This is the switching handle for one pole of a breaker; a bar joins it to three others. Two million a year, indoors, flame-retardant.

Take the pivot axis as datum, angles from +X with the handle at OFF, and Z from mid-width. It turns on a 2 mm steel pin in a recess 13.7 mm across, between walls at Z ±5.4. The lever points to 55° at OFF and swings 80° to ON.

A 1.4 mm wire link hooks in from +Z at radius 4.9, 126°; its end reaches Z -1.2 and it carries 16 N. A return spring, 6 mm outside and 5 mm inside, lies round the axis from Z -3 outward on the -Z side. Its leg presses at radius 4.9, 55°.

The bar's channel is 3.9 mm wide at radius 8.2 and 3.6 mm at radius 12. On an outer pole its catch lies 1.52 mm to one side of the channel's middle and hooks on at radius 9.4. A push of 50 N at radius 13 may fall on this handle alone.

The shape is a drum with a stalk, moulded in PA6 V0. The drum is 13 mm across and 10.4 mm wide, which leaves running play in the recess. Solid, it would sink and cool slowly, so it is cored from both sides to a 1.6 mm web with a 1.2 mm rim. The hollow on the -Z side also houses most of the return spring, round a 4.4 mm hub.

A boss on the other side backs the link's hole, which is 1.55 mm and countersunk so the wire finds it. A 1.7 mm peg takes the spring's leg.

The stalk's neck is 3 mm thick, which leaves room for the bar's catch; its head widens to 3.7 mm, so the catch snaps in behind it. With 50 N at radius 13 the neck at radius 8 sees 50 × 5 = 250 N mm. Over a 10.4 × 3 mm section that is 16 MPa, low for this nylon.

The part in build123d (millimetres):

```python
"""Handle."""

from math import cos, radians, sin
from build123d import *

DRAFT = 0.6
ROOT_R = 0.35
OFF = 55
DRUM_R = 6.5
DRUM_Z = 5.2
DRUM_WEB = 1.6
PIN_D = 2
FIT = 0.15
STALK_HEAD = 9.4
STALK = [(5.6, 2), (7.2, 2), (8, 1.5), (STALK_HEAD, 1.5), (STALK_HEAD, 1.85), (11.6, 1.8), (12, 1.4)]
CRANK_R, CRANK_ANGLE = 4.9, 126  # ON lies 12 degrees past dead centre
LINK_D = 1.4
LINK_LEG = 7.2
PEG_D = 1.6
TORSION_SPRINGS = {"handle": (0.4, 2.8, 7, -6.4, (5.5, 290), (4.9, OFF), 120), "trip": (0.3, 2.6, 3, -7.1, (6, 144), (5.6, 20), 80)}
level = Plane.XY.offset


def turn(point, angle, about=(0, 0)):
    """A point given from about, turned round it."""
    c, s = cos(radians(angle)), sin(radians(angle))
    return about[0] + point[0] * c - point[1] * s, about[1] + point[0] * s + point[1] * c


def discs(d, *centres, mode=Mode.ADD):
    with Locations(*centres):
        Circle(d / 2, mode=mode)


def both_sides(half):
    """An outline from its upper half."""
    return [(x, -y) for x, y in half] + half[::-1]


radius, angle = TORSION_SPRINGS["handle"][5]
crank = turn((CRANK_R, 0), CRANK_ANGLE)
with BuildPart() as handle:
    with BuildSketch():
        Circle(DRUM_R)
        Polygon(*both_sides(STALK), rotation=OFF)
    extrude(amount=DRUM_Z, both=True, taper=DRAFT)
    for side in (-1, 1):  # cored from both sides
        with BuildSketch(level(side * DRUM_Z)):
            Circle(DRUM_R - 1.2)
            Circle(2.2, mode=Mode.SUBTRACT)
        extrude(amount=-side * (DRUM_Z - DRUM_WEB / 2), taper=DRAFT, mode=Mode.SUBTRACT)
        fillet(handle.edges().filter_by_position(Axis.Z, side * DRUM_WEB / 2 - 0.01, side * DRUM_WEB / 2 + 0.01), ROOT_R)
    with BuildSketch():  # boss for the link
        SlotCenterPoint(turn((CRANK_R - 1, 0), CRANK_ANGLE), crank, 3)
    extrude(amount=DRUM_Z, taper=DRAFT)
    with BuildSketch():  # peg for the spring
        discs(PEG_D + 0.1, turn((radius, 0), angle))
    extrude(amount=-DRUM_Z, taper=DRAFT)
    with BuildSketch():
        Circle((PIN_D + FIT) / 2)
    extrude(amount=DRUM_Z, both=True, mode=Mode.SUBTRACT)
    with Locations((*crank, DRUM_Z)):
        CounterSinkHole((LINK_D + FIT) / 2, 1.3, LINK_LEG - 0.6, 70)

result = handle.part
```
